This panel closes the top of a controller cabinet whose shell is folded from 1.5 mm stainless sheet, 446 mm wide and 208.9 mm from its back face to its front, with 3 mm outside corners and two side lips that leave 416 mm between them at the front. The door's foam gasket, 8 mm wide, needs a flat face in the plane of those lips from 3 to 11 mm below the cabinet's top, while a block on the door enters beneath it, reaching up to 16 mm below the top. A beacon socket with an M16 thread and 19 mm flats stands 203 mm to the operator's left of centre and 160 mm from the back; 200 panels are needed a year.

The panel has to close the shell and complete the sealing frame at the front. I cut it by laser from the same 1.52 mm stainless as the shell, so the two weld together without a change of metal or thickness, and fold one lip down along the front edge.

The lip is 15 mm high. That gives the gasket its flat band with 4 mm to spare below, and ends 1 mm above the door's block. It is 415.6 mm long, which leaves a 0.2 mm seam to each side lip for welding. A notch 1.6 mm wide at each end of the fold keeps the bend from tearing the corners. Behind the side lip each notch leaves a hole of 1.6 by 3.1 mm into the cabinet, which has to be filled with weld along with the seam.

The plate covers the shell's full outline, and its corners have the 3 mm radius of the shell's folds, so nothing sticks out. The beacon socket gets a 16.3 mm hole.

The part in CadQuery (millimetres):

```python
"""Top panel, drawn upside down: x to the operator's left, y = 0 at the cabinet's back with the front toward -y, z down from the top face."""

import cadquery as cq

GAUGE_16 = 1.52
GAUGE_14 = 1.9
T, DOOR_T = GAUGE_16, GAUGE_14  # folded pieces, with an inside radius of one thickness
FOLD = 2 * T  # outside radius of a fold
SEAM, RELIEF = 0.2, 1.6
WIDTH = 446
DEPTH = 215
LIP = 15
GASKET_GAP = 4.2
SHELL_D = DEPTH - DOOR_T - GASKET_GAP
BEACON_SOCKET_AT = (203, -160)
M16_HOLE = 16.3


def end_panel():
    """A plate over the shell's end, with a lip for the door gasket."""
    lip_w, front = WIDTH - 2 * (LIP + SEAM), T / 2 - SHELL_D
    plate = (
        cq.Workplane("XY", origin=(0, -SHELL_D / 2, 0))
        .box(WIDTH, SHELL_D, T, centered=(True, True, False))
        .edges("|Z")
        .fillet(FOLD)
    )
    relief = cq.Workplane("XY", origin=(0, -SHELL_D, 0)).box(
        lip_w + 2 * RELIEF, FOLD + RELIEF, T, centered=(True, False, False)
    )
    lip = (
        cq.Workplane("YZ")
        .moveTo(-SHELL_D, LIP)
        .lineTo(-SHELL_D, FOLD)
        .tangentArcPoint((FOLD, -FOLD))
        .lineTo(front + LIP, 0)
        .lineTo(front + LIP, T)
        .lineTo(FOLD - SHELL_D, T)
        .tangentArcPoint((-T, T))
        .lineTo(T - SHELL_D, LIP)
        .close()
        .extrude(lip_w / 2, both=True)
    )
    return plate.cut(relief).union(lip)


beacon_hole = cq.Workplane("XY").moveTo(*BEACON_SOCKET_AT).circle(M16_HOLE / 2).extrude(T)

result = end_panel().cut(beacon_hole)
```
